- Holds one M3 screw of a drone's removable top hatch. There are three lugs a side.
- Datum: the screw's axis where it meets the hatch's outer face. The skin leans inward by 2.3° toward the top.
- Hatch: 1.2 mm thick, down to a seam 10 mm below the axis. Below the seam is the tub, 1.5 mm thick.
- The lug stands on a plywood ledge. The ledge's top is 17 mm below the axis, and it is 10 mm deep, starting 1.7 mm inside the outer face.
- The hatch pulls with about 10 N at each screw in flight. It is lowered from above and comes off at every refit.
- Warm, damp air inside.
- 120 a year.

A block this small, with a sloping foot and a stepped face, is quick to sinter in PA12. At 120 a year, a mould wouldn't pay.

The lug is 24 mm long and reaches 7 mm above the screw. Its front face sits 0.2 mm behind the hatch. Below the seam it steps back to clear the thicker tub and its draft. A 1.5 mm chamfer on the top edge leads the hatch over it. The foot is cut at the skin's 2.3°, so the lug stands flat on the ledge while its face follows the skin.

The screw goes into a heat-set M3 insert, because the hatch comes off often. The hole is 7 mm deep for a 4 mm insert, which leaves room for the screw's tip. The glued foot is about 24 x 9 mm. The screw sits 17 mm above it, so 10 N outward tips the lug with 170 N mm. That is 170 / (24 x 9² / 6) = 0.5 MPa at the foot's edge, besides 0.05 MPa of shear. Birch plywood takes over 1 MPa across its layers, and epoxy on roughened PA12 takes more, so the foot holds.

The model, in CadQuery:

```python
"""Hatch lug."""

import math
import cadquery as cq


def sin(angle):
    return math.sin(math.radians(angle))


def cos(angle):
    return math.cos(math.radians(angle))


SHELL = 1.5
HATCH_WALL = 1.2
BOND = 0.2
PLY = 6
INSERT_LENGTH = {3: 4, 4: 8, 5: 9}  # heat-set inserts, in holes of d + 1
SEAM_Z = 375
HATCH_SCREW_Z = 385
HATCH_SCREW_TILT = 2.3
SILL_Z = 362
SILL_WIDTH = 10


def make_hatch_lug():
    """Stands on the sill, behind the seam; z points out through the hatch."""
    top, seam, face, tub, back = 7, SEAM_Z - HATCH_SCREW_Z, -HATCH_WALL - BOND, -SHELL - BOND, -SHELL - SILL_WIDTH
    foot = lambda z: ((SILL_Z + PLY - HATCH_SCREW_Z - z * sin(HATCH_SCREW_TILT)) / cos(HATCH_SCREW_TILT), z)
    return (
        cq.Workplane("YZ")  # relieved for the tub's draft; the chamfer leads the hatch in
        .polyline([foot(back), (top, back), (top, face - 1.5), (top - 1.5, face), (seam + 1, face), (seam, tub), foot(tub - 0.7)])
        .close()
        .extrude(12, both=True)
        .copyWorkplane(cq.Workplane("XY", origin=(0, 0, face)))
        .hole(3 + 1, INSERT_LENGTH[3] + 3)
    )


result = make_hatch_lug()
```
